- Needed: a dark thermal cover for the outside of a satellite's short side wall. There are two such walls, mirror images of each other, so two covers a year.
- Datum: middle of the wall's bottom edge, x across, y up.
- The wall's panel is 862 wide and 750 high. The covers of neighbouring walls meet this one at the corners, which are 894 apart, so it runs 16 past the panel at each side.
- Radiator, to stay bare: 520 × 480, centred at (0, 310).
- Sensor standing out of the wall: 130 × 90, centred at (-215, 680) on one wall and (215, 680) on the other.
- Eight screw heads, 9.5 across, at x = ±158 and ±242, y = 13 and 737. They must stay reachable.
- Cables enter round both side edges, between y = 60 and 80.
- Buttons bonded to the wall hold the cover: stem 18 across, head 22. Two of them are metal and must earth it.
- Vacuum and sunlight.

Both walls can share one part if the cover works either way up, so I make it a flat film with no front or back and turn it over for the mirrored wall. It is 0.5 mm polyester, laser-cut, which needs no tool for two pieces. Left bare, the film fails: unfiltered sunlight turns polyester brittle, and an insulator can't be earthed through the metal buttons. So after cutting, both faces, since either may face out, and all edges get a flexible black, electrically conductive paint made for spacecraft. The painted edges join the two faces, and a dab of silver-filled epoxy under the head of each metal button joins the paint to the button, and the same epoxy under its stem joins the button to the wall. I ask the buttons' designer to leave the metal bare in both places. The paint adds about 0.03 mm a face, 0.06 mm in all, which the glue under the buttons' stems takes up.

The radiator and sensor windows are 2 mm larger than what they surround. Holes of 12 mm leave the eight screw heads free, and a half-round notch of 12 mm radius in each side edge passes the cables.

Ten holes of 18.5 mm take the stems of bonded buttons that hold the film. Five lie in the 70 mm strip below the radiator and five above it, where there is wall to bond to. A single film insulates much less than a stack of layers, so the heat loss has to be tested.

CAD program (FreeCAD, mm):

```python
"""Narrow blanket."""

import math
import FreeCAD as App
import Part
from FreeCAD import Vector


def sin(degrees):
    return math.sin(math.radians(degrees))


def both(*values):
    return [sign * v for v in values for sign in (-1, 1)]


def grid(xs, ys):
    return [(x, y) for x in xs for y in ys]


def half_side(own, other):
    """Half the width of a wall of the six-sided satellite, from its own and its neighbours' distances to the spin axis."""
    return (other - own / 2) / sin(60)


WIDE, NARROW = 920, 1066  # from the satellite's spin axis to the long and the short walls
BUS_TOP = 750
SKIN = 0.5
DECK_CORE = 25
DECK = DECK_CORE + 2 * SKIN
FILM = 0.5  # before painting: black conductive paint adds about 0.03 on every face and edge
INSERT_D = 12
BUTTON_STEM = 18
HINGE_FEET = 42
BOOM_HINGE = 200
NARROW_ROW = both(BOOM_HINGE - HINGE_FEET, BOOM_HINGE + HINGE_FEET)
ROW_HEIGHTS = (DECK / 2, BUS_TOP - DECK / 2)
NARROW_RADIATOR = (520, 480)
NARROW_RADIATOR_AT = (0, 310)
EARTH_SENSOR = (130, 90, 70)
EARTH_SENSOR_AT = (-215, 680)
NARROW_BUTTONS = [(-420, 36), (-110, 36), (-20, 36), (105, 36), (420, 36), (-300, 600), (-335, 650), (-65, 650), (80, 650), (190, 595)]


def discs(d, points):
    return [Part.makeCylinder(d / 2, FILM + 2, Vector(x, y, -1)) for x, y in points]


def window(size, point, radius=5):
    corner = Vector(point[0] - size[0] / 2, point[1] - size[1] / 2, -1)
    box = Part.makeBox(size[0], size[1], FILM + 2, corner)
    upright = [e for e in box.Edges if e.BoundBox.ZLength > FILM]
    return box.makeFillet(radius, upright)


def grown(size, by=2):
    return size[0] + by, size[1] + by


HARNESS_HOLE, HARNESS_Z = 24, 70


def wall_outline(own, other, low, high):
    """Wall with a half-round harness notch in each side."""
    t = half_side(own, other)
    r = HARNESS_HOLE / 2
    right = [Vector(t, HARNESS_Z - r, 0), Vector(t - r, HARNESS_Z, 0), Vector(t, HARNESS_Z + r, 0)]
    left = [Vector(-t, HARNESS_Z + r, 0), Vector(-t + r, HARNESS_Z, 0), Vector(-t, HARNESS_Z - r, 0)]
    edges = [
        Part.LineSegment(Vector(-t, low, 0), Vector(t, low, 0)),
        Part.LineSegment(Vector(t, low, 0), right[0]),
        Part.Arc(*right),
        Part.LineSegment(right[2], Vector(t, high, 0)),
        Part.LineSegment(Vector(t, high, 0), Vector(-t, high, 0)),
        Part.LineSegment(Vector(-t, high, 0), left[0]),
        Part.Arc(*left),
        Part.LineSegment(left[2], Vector(-t, low, 0)),
    ]
    return Part.Face(Part.Wire([e.toShape() for e in edges]))


def make_narrow_blanket():
    blanket = wall_outline(NARROW, WIDE, 0, BUS_TOP).extrude(Vector(0, 0, FILM))
    openings = discs(INSERT_D, grid(NARROW_ROW, ROW_HEIGHTS))
    openings.append(window(grown(NARROW_RADIATOR), NARROW_RADIATOR_AT, 1))
    openings += discs(BUTTON_STEM + 0.5, NARROW_BUTTONS)
    openings.append(window(grown(EARTH_SENSOR), EARTH_SENSOR_AT))
    return blanket.cut(openings)


result = make_narrow_blanket()
Part.show(result)
```
